A box-shaped riser lifts two punching dies above a pallet. This part closes its rear side and carries most of the dies' load. One riser is built a year, with one of these.

Measure from the riser's centre and from the top of its base plate.

- The top plate's underside is at 305.5 mm, and its upper face is milled once the riser is complete.
- The two end plates have their outer faces 660 mm apart. Their rear edges are 103.5 mm behind the centre, and this part closes against them.
- Behind the centre, the base offers a ledge from 95 to 125 mm, and the top plate reaches to 125 mm.
- The share of the punching load is about 3.2 kN downward.
- Nothing is mounted on this side.

Nothing is mounted here, so the part is a plain rectangle of S235 plate, 660 x 305.5 mm and 9.53 mm thick, laser-cut and welded in. It covers the edges of both end plates and sets the distance between base and top.

The load hardly matters: 3,200 N over 660 x 9.53 mm is about 0.5 MPa. The plate is thicker than that needs, so that the box stays steady while its top is milled.

It stands from 103.5 to 113 mm behind the centre. That leaves 12 mm of ledge outside it, on the base and under the top plate, for the weld fillets. The outline's corners stay square, so the joints close over their full length. The top and bottom edges need no dressing because they're welded. The upright ends lie flush with the end plates and are welded only along their front corners, so their rear corners stay bare. Left as the laser cuts them, each would be 305.5 mm of sharp edge that can cut a hand, so these two are broken by 0.5 mm.

CAD program (CadQuery, mm):

```python
"""Riser rear wall, drawn lying flat: Y is up from the top of the base plate, and Z runs rearward from the inner face, 103.5 mm behind the riser's centre."""

import cadquery as cq

P10 = 9.53
P13 = 12.7
P19 = 19.05
TUBE = 76.2
HALF = TUBE / 2
EDGE_BREAK = 0.5  # on the cut edges that a hand meets
STAND_Z = 588
STAND_TOP = STAND_Z + HALF
CAR_HEIGHT = 40
RAIL_Z = STAND_TOP + P13
PAD_Z = RAIL_Z + CAR_HEIGHT
PALLET_Z = PAD_Z + P19 + HALF
DECK_Z = PALLET_Z + HALF + P13
RISER_WIDTH = 660
RISER_TOP = 1124
FOOT_TOP = DECK_Z + P13
RISER_WALL = RISER_TOP - P19 - FOOT_TOP


result = (
    cq.Workplane("XY")
    .box(RISER_WIDTH, RISER_WALL, P10, centered=(True, False, False))
    .faces(">Z")
    .edges("|Y")
    .chamfer(EDGE_BREAK)  # the rear upright corners, which no weld covers
)
```
